- Closes the rear of an air cylinder and takes its rear air fitting.
- Datum: the cap's face toward the piston, distances rearward. The piston stops 1.0 mm in front of it.
- Tube: 19.05 bore, 20.3 outside. Its end is rolled inward between 5.3 and 7.3, for good.
- O-ring available: 16.5 x 1.5 mm, between piston side and rolled end.
- Port: 1/8 NPT on the axis, facing rearward. A fitting goes 6.9 mm deep when tight; hire fitters change it often, and the rolled joint must not turn with it.
- Air for 200 mm/s needs a passage of at least 1.2 mm bore.
- Load: 17 bar, 485 N. Free length behind the datum: 35 mm.
- Quantity: 1,000 yearly.

Frequent fitting changes are the real load: their torque would twist the rolled joint. Two flats, 15.9 mm across and 4.6 long, let a second spanner hold the cap.

It is turned from 6061-T6 with the port in line, then the flats are milled.

The 19.02 spigot carries a 16.55 groove, which squeezes the O-ring by a sixth, and a 17.8 groove, 2 wide, for the tube's edge. Behind that groove the cap is 20.3 across, like the tube.

The port is tapped 9.2 deep, more than the fitting's 6.9, and drilled 11.2. In a cap 14.9 long that leaves a 3.7 mm floor, pierced by a 4.0 airway. Round the threaded port, the retaining groove still has 4 mm of wall.

The part in FreeCAD (millimetres):

```python
"""Rear cap."""

import FreeCAD as App
import Part
from FreeCAD import Vector

IN = 25.4
PORT_D, PORT_TAPER, PORT_THREAD, PORT_LEAD, PORT_CHIPS = 10.24, 1 / 16, 7.8, 1.4, 2.0
NPTF_1_8_D, NPTF_1_8_DRILL = round(PORT_D - PORT_TAPER * PORT_THREAD, 2), 11 / 32 * IN
PORT_SINK_D, PORT_TAP, PORT_DRILL = PORT_D + 0.2, PORT_THREAD + PORT_LEAD, PORT_THREAD + PORT_LEAD + PORT_CHIPS
BORE = 3 / 4 * IN
LEAD_IN = 0.5
LIP_L = 1.0
TUBE_D = 0.8 * IN
SPIGOT_D, ROLL_D, ROLL_W = BORE - 0.03, 17.8, 2.0
MARK_W, MARK_D = 0.6, 19.6
O_RING_CORD = 1.5
O_GROOVE_AT = 1.8
O_GROOVE_W = 2.0
O_GROOVE_D = BORE - 2 * 5 / 6 * O_RING_CORD  # squeezed by a sixth
CAP_L = 14.9
CAP_SHOULDER = 7.3
CAP_FLATS = 5 / 8 * IN
CAP_FLAT_L = 4.6
CAP_CHAMFER = 0.8
CAP_AIRWAY_D = 4.0


def half_section(*points):
    """A turned outline from (radius, z) points."""
    outline = [Vector(x, 0, z) for x, z in points]
    return Part.Face(Part.makePolygon(outline + outline[:1]))


r, mark = TUBE_D / 2, CAP_SHOULDER + LIP_L
cap = half_section(
    (0, 0), (SPIGOT_D / 2 - LEAD_IN, 0), (SPIGOT_D / 2, LEAD_IN),
    (SPIGOT_D / 2, O_GROOVE_AT), (O_GROOVE_D / 2, O_GROOVE_AT),
    (O_GROOVE_D / 2, O_GROOVE_AT + O_GROOVE_W), (SPIGOT_D / 2, O_GROOVE_AT + O_GROOVE_W),
    (SPIGOT_D / 2, CAP_SHOULDER - ROLL_W), (ROLL_D / 2, CAP_SHOULDER - ROLL_W),
    (ROLL_D / 2, CAP_SHOULDER), (r, CAP_SHOULDER), (r, mark), (MARK_D / 2, mark), (MARK_D / 2, mark + MARK_W), (r, mark + MARK_W),
    (r, CAP_L - CAP_CHAMFER), (r - CAP_CHAMFER, CAP_L), (0, CAP_L),
).revolve(Vector(0, 0, 0), Vector(0, 0, 1), 360)

sink = (PORT_SINK_D - NPTF_1_8_D) / 2  # 90 degree countersink
cap = cap.cut(Part.makeCylinder(CAP_AIRWAY_D / 2, CAP_L))
cap = cap.cut(Part.makeCylinder(NPTF_1_8_DRILL / 2, PORT_DRILL, Vector(0, 0, CAP_L - PORT_DRILL)))
cap = cap.cut(Part.makeCylinder(NPTF_1_8_D / 2, PORT_TAP, Vector(0, 0, CAP_L - PORT_TAP)))
cap = cap.cut(Part.makeCone(NPTF_1_8_D / 2, PORT_SINK_D / 2, sink, Vector(0, 0, CAP_L - sink)))

for x in (CAP_FLATS / 2, -CAP_FLATS / 2 - TUBE_D):
    cap = cap.cut(Part.makeBox(TUBE_D, 2 * TUBE_D, 2 * CAP_FLAT_L, Vector(x, -TUBE_D, CAP_L - CAP_FLAT_L)))

result = cap
Part.show(result)
```
